Inside a flat toy gearbox, the motor lies at right angles to the other gear axes. One gear has to turn the drive round that corner and pass it on.

Datum: this gear's own axis, at the height of the motor's axis.
- It turns on a still 2 mm steel pin.
- Input: a pinion on the motor's shaft, 10 teeth of module 0.5, profile shift +0.3, tip diameter 6.3 mm. It covers radii from 7.4 to 11.4 mm.
- Reduction at this step: 3.2 to 1.
- Output: a 32-tooth spur gear of module 0.5, shift −0.3. Its axis is 10.5 mm away, and its teeth lie from 1.5 mm below the datum to 0.5 mm above. It turns on a still 2 mm pin, which runs on down past the edge of this gear.
- Room: from 4.75 mm below the datum to 1 mm above.
- Speed about 2500 rpm, torque up to 2.1 N mm.
- Greased for life, quiet, 400,000 a year.

A reduction of 3.2 from 10 teeth needs 32 teeth on the face of a disc. Acetal runs quietly on steel with a little grease, and injection moulding forms face teeth and pinion together, so the two cannot slip on each other.

The disc is 18.1 mm across and 1.4 mm thick. Its teeth stand 1.15 mm high between radii of 7.9 and 9 mm, inside the range that the motor's pinion covers. They change shape along their length: toward the middle the tips are wider and the flanks steeper, as a face gear requires. The flanks lean 18° at 7.9 mm and 33° at 9 mm, as the 20° pinion needs (cosine = 8 cos 20°/radius). That takes feet 1.12 mm wide at the inner end and 1.75 mm at the outer, almost the whole pitch of 1.77 mm there. With feet of 0.94 and 1.14 mm the flanks would lean only 14° and 21°, so each tooth would drive a little too slowly and the next one would catch up with a knock: that is not quiet. At 2.1 N mm the tooth force is only 2.1/8.45 = 0.25 N, so a face 1.1 mm wide is enough.

The 10-tooth pinion rises from the disc to 5.5 mm overall and covers the next gear's full width. A 2.1 mm bore runs on the pin and leaves almost 1 mm under the pinion's teeth.

The model, in build123d:

```python
"""Crown gear. Its teeth grow blunter and steeper toward the middle, as those of a face gear do. z = 0 is the underside of the disc, 4.7 mm below the motor's axis."""

from itertools import pairwise
from math import acos, cos, degrees, pi, radians, sin, tan
from build123d import *

MODULE, PINION_TEETH, WHEEL_TEETH, SHIFT, THINNING = 0.5, 10, 32, 0.3, 0.03
CROWN_Z = -4.7
CROWN_RADII = (7.9, 9)
CROWN_TOP = 0.8
SHAFT_D = 2
RUN = 0.1


def polar(radius, angle):
    return Vector(radius * cos(radians(angle)), radius * sin(radians(angle)))


def gear_outline(teeth, module, shift=0.0, phase=0.0):
    """Involute teeth of 20 degrees; one is centred on the angle phase. A wheel, which has the negative shift, gets round roots."""
    pressure, pitch = radians(20), teeth * module / 2
    base, root, tip = pitch * cos(pressure), pitch + (shift - 1.25) * module, pitch + (shift + 1) * module
    thick = module * (pi / 2 + 2 * shift * tan(pressure)) - THINNING * module / MODULE

    def half(r):
        a = acos(min(base / r, 1))
        return degrees(thick / 2 / pitch + tan(pressure) - pressure - tan(a) + a)

    start, edges = max(base, root), []
    flank = [start, (start + tip) / 2, tip]
    for k in range(teeth):
        a, b = phase + 360 * k / teeth, phase + 360 * (k + 1) / teeth
        edges += [Edge.make_three_point_arc(*[polar(r, a + way * half(r)) for r in flank]) for way in (-1, 1)]
        edges.append(Edge.make_line(polar(tip, a - half(tip)), polar(tip, a + half(tip))))
        gap = [polar(start, a + half(start)), polar(root, a + half(start)), polar(root, b - half(start)), polar(start, b - half(start))]
        edges += [Edge.make_three_point_arc(gap[0], polar(root, (a + b) / 2), gap[3])] if shift < 0 else [Edge.make_line(*ends) for ends in pairwise(gap)]
    return Face(Wire(edges))


def pinion_outline():
    return gear_outline(PINION_TEETH, MODULE, SHIFT, 180 / PINION_TEETH)


disc, tips = 1.4, 2.55
# The flanks lean 18 degrees at the inner end and 33 at the outer, to suit the motor's pinion.
sections = [Wire.make_polygon([(r, -root, disc), (r, root, disc), (r, tip, tips), (r, -tip, tips)]) for r, root, tip in zip(CROWN_RADII, (0.56, 0.875), (0.19, 0.12))]
one = Solid.make_loft(sections, True)
with BuildPart() as gear:
    Cylinder(CROWN_RADII[1] + 0.05, disc, align=(Align.CENTER, Align.CENTER, Align.MIN))
    with PolarLocations(0, WHEEL_TEETH, 180 / WHEEL_TEETH):
        add(one)
    extrude(Pos(0, 0, disc) * pinion_outline(), CROWN_TOP - CROWN_Z - disc, (0, 0, 1))
    Hole((SHAFT_D + RUN) / 2)

result = gear.part
```
